Two small lids close ports in the flanks of a floating drone. Each needs a gasket, so 12,000 a year. They see salt water at 1 m depth, and the lids are opened now and then.

Take the port's centre as datum. The lid is 18 x 35 mm with R3.5 corners, and the hull's flat face is at least as large. Behind the face is a pocket, 13 wide and 30 high. From each end of it a screw boss 7.2 wide reaches in to 7.9 mm from the centre, flush with the face.

The screws sit 11.5 mm above and below the centre. Round each, the lid has a collar 4.5 mm across that lands on the boss and holds the two faces 1.2 mm apart. The antenna's lid also has a hollow on each side of both screws, which reaches out to 6.8 mm from the lid's long centre line. Water can creep along the screws, so these need sealing too. A service socket 6 mm across, or an antenna lead, occupies the middle.

Both faces are flat, so a flat gasket will do, and silicone sheet cut on a steel-rule die needs no mould. Silicone also recovers when a lid is opened and shut again.

The collars fix the gap at 1.2 mm. Sheet of 1.5 mm is squeezed by 20% whatever the screwdriver does.

The outline follows the lid, 18 x 35 with R3.5, so the full 2.5 mm of the port's rim seals, except beside the screws of the antenna's lid, where the hollows leave 2.2 mm. Two 4.6 mm holes clear the collars by 0.1 across. Round each hole 1.3 mm of rubber lies on the boss, and stops water that comes down the screw.

The window is 10 x 13 mm with R2 corners. It clears the socket or the lead, and leaves 2.7 mm of rubber between itself and each screw hole, so that the gasket stays in one piece when it is handled.

The model, in FreeCAD:

```python
"""Port gasket."""

import FreeCAD as App
import Part
from FreeCAD import Vector

PORT_W = 18
PORT_H = 35
PORT_PITCH = 23
PORT_R = 3.5
GASKET_T = 1.5
GASKET_WINDOW = (10, 13, 2)
GASKET_HOLE = 4.6


def rounded_plate(width, height, radius):
    plate = Part.makeBox(width, height, GASKET_T, Vector(-width / 2, -height / 2, 0))
    corners = [e for e in plate.Edges if e.BoundBox.ZLength > GASKET_T / 2]
    return plate.makeFillet(radius, corners)


def make_port_gasket():
    cutters = [rounded_plate(*GASKET_WINDOW)]
    for y in (-PORT_PITCH / 2, PORT_PITCH / 2):
        cutters.append(Part.makeCylinder(GASKET_HOLE / 2, GASKET_T, Vector(0, y, 0)))
    part = rounded_plate(PORT_W, PORT_H, PORT_R).cut(cutters)
    return part.Solids[0]


result = make_port_gasket()
Part.show(result)
```
